On one side of a robot's forearm a small belt drives the wrist. This cover keeps wax dust out and hands away. Positions from the wrist's bend axis, x toward the tool; heights above the forearm's flat seat, in mm.
- Forearm side: 92 deep, from x −221 to −50, then tapering to a round end of 42 radius.
- M3 threads, 7 deep, at (38, 0), (−50, ±42) and (−179, ±42).
- Two pulleys, up to 23 across, at x 0 and −96; their end screws reach height 17.5.
- The forearm rolls close past other links, so the cover should stand out little.
- Removed for belt changes.
- 450 a year.

Every millimetre of height here widens the rolling forearm, so I work from the pulley screws outward. The shell stands 21 mm high with a 3.5 mm wall. That puts its inside at 17.5 mm, exactly where the screws end, so two 12 mm spots are milled 1 mm deeper above them. The wall is still 2.5 mm there.

It is sand-cast in A356, with a milled rim, then tumbled and painted. At 450 a year a pattern is enough. The outline runs 0.5 mm inside the forearm's edge, and a 13 mm radius round the top takes away the corner that would swing widest.

Five M3 screws sit in side notches, on seats 6 mm above the rim. An M3 × 12 then puts 6 mm into the 7 mm threads.

The part in CadQuery (millimetres):

```python
"""Bend belt cover. The wrist's bend axis is at x = 305, z = 0, and the forearm's flat seat at y = 44; height runs along +y."""

from math import acos, atan2, cos, degrees, dist, hypot, radians, sin, tan
import cadquery as cq

FOREARM_LENGTH = 305
WRIST = (FOREARM_LENGTH, 0)
CENTRE = (0, 0)
POCKET_DRAFT = 1.5
STOCK = 2
CLEAR = {3: 3.4, 4: 4.5, 5: 5.5, 6: 6.6, 8: 9}
HEAD = {3: 5.5, 4: 7, 5: 8.5, 6: 10, 8: 13}
COVER_WALL = 3.5
FOREARM_BACK = 84
FOREARM_DEEP, FOREARM_END_R, FOREARM_TAPER_X = 46, 42, 255
FORK_OUT = 44
FOREARM_HALF = 65
FOREARM_COVER_EDGE, FOREARM_COVER_SEAT, FOREARM_SCREW_INSET = 13, 50, 4
ROOT_BAND_X = 130
BEND_BELT = 96
BEND_MOTOR = (FOREARM_LENGTH - BEND_BELT, 0)
SCREW = 3


def polar(r, angle, at=CENTRE):
    return at[0] + r * cos(radians(angle)), at[1] + r * sin(radians(angle))


def level(y):
    """A workplane at a height, facing +y."""
    return cq.Workplane(cq.Plane(origin=(0, y, 0), xDir=(1, 0, 0), normal=(0, 1, 0)))


def slots(plane, width, lines):
    for a, b in lines:
        middle = ((a[0] + b[0]) / 2, (a[1] + b[1]) / 2)
        angle = degrees(atan2(b[1] - a[1], b[0] - a[0]))
        plane = plane.pushPoints([middle]).slot2D(dist(a, b) + width, width, angle)
    return plane


def forearm_outline(plane, inset=0):
    """Parallel up to the fork, then tapering to the round end."""
    run = FOREARM_LENGTH - FOREARM_TAPER_X
    touch = degrees(atan2(FOREARM_DEEP, -run) - acos(FOREARM_END_R / hypot(run, FOREARM_DEEP)))
    deep, r, back = FOREARM_DEEP - inset, FOREARM_END_R - inset, FOREARM_BACK + inset
    slope = radians(90 - touch)
    knee = FOREARM_TAPER_X - inset * tan(slope / 2)
    corner = 15 - inset
    bend = (400 - inset) * tan(slope / 2)  # from the knee to either end of its rounding
    bend_x, bend_y = knee + bend * cos(slope), deep - bend * sin(slope)
    return (
        plane.moveTo(back, deep - corner)
        .lineTo(back, corner - deep)
        .tangentArcPoint((back + corner, -deep), relative=False)
        .lineTo(knee - bend, -deep)
        .tangentArcPoint((bend_x, -bend_y), relative=False)
        .lineTo(*polar(r, -touch, WRIST))
        .threePointArc(polar(r, 0, WRIST), polar(r, touch, WRIST))
        .lineTo(bend_x, bend_y)
        .tangentArcPoint((knee - bend, deep), relative=False)
        .lineTo(back + corner, deep)
        .tangentArcPoint((back, deep - corner), relative=False)
        .close()
    )


def cover_body(inset, top, edge):
    """The drafted outline from below the rim up to a level, with its top edge rounded."""
    rim = FORK_OUT - STOCK
    return (
        forearm_outline(level(rim), inset)
        .extrude(top - rim, taper=POCKET_DRAFT)
        .faces(">Y")
        .edges()
        .fillet(edge)
    )


FOREARM_NOTCHES = [((x, s * (FOREARM_DEEP - FOREARM_SCREW_INSET)), (x, s * (FOREARM_DEEP + 8))) for x in (ROOT_BAND_X - 4, FOREARM_TAPER_X)
    for s in (1, -1)]
FOREARM_NOTCHES += [(polar(FOREARM_END_R - FOREARM_SCREW_INSET, 0, WRIST), polar(FOREARM_END_R + 8, 0, WRIST))]

cover_form = cover_body(0.5, FOREARM_HALF, FOREARM_COVER_EDGE)

# the room inside leaves a post around each screw notch
posts = slots(cq.Workplane("XZ", origin=(0, FOREARM_HALF, 0)), HEAD[SCREW] + 6, FOREARM_NOTCHES).extrude(
    FOREARM_HALF - FORK_OUT + STOCK, taper=POCKET_DRAFT
)
cover_room = cover_body(0.5 + COVER_WALL, FOREARM_HALF - COVER_WALL, FOREARM_COVER_EDGE - COVER_WALL).cut(posts)

# rim
rim = level(FORK_OUT).center(210, 0).rect(290, 110).extrude(-(STOCK + 2))

# room for the pulley screws
pulley_room = level(FOREARM_HALF - COVER_WALL - 1).pushPoints([BEND_MOTOR, WRIST]).circle(12 / 2).extrude(2)

# screw notches
notches = slots(level(FOREARM_COVER_SEAT), HEAD[SCREW] + 1, FOREARM_NOTCHES).extrude(FOREARM_HALF + 1 - FOREARM_COVER_SEAT)

# screws
screws = (
    level(FOREARM_COVER_SEAT + 1)
    .pushPoints([point for point, _ in FOREARM_NOTCHES])
    .circle(CLEAR[SCREW] / 2)
    .extrude(-(FOREARM_COVER_SEAT - FORK_OUT + 2))
)

result = cover_form.cut(cover_room).cut(rim).cut(pulley_room).cut(notches).cut(screws)
```
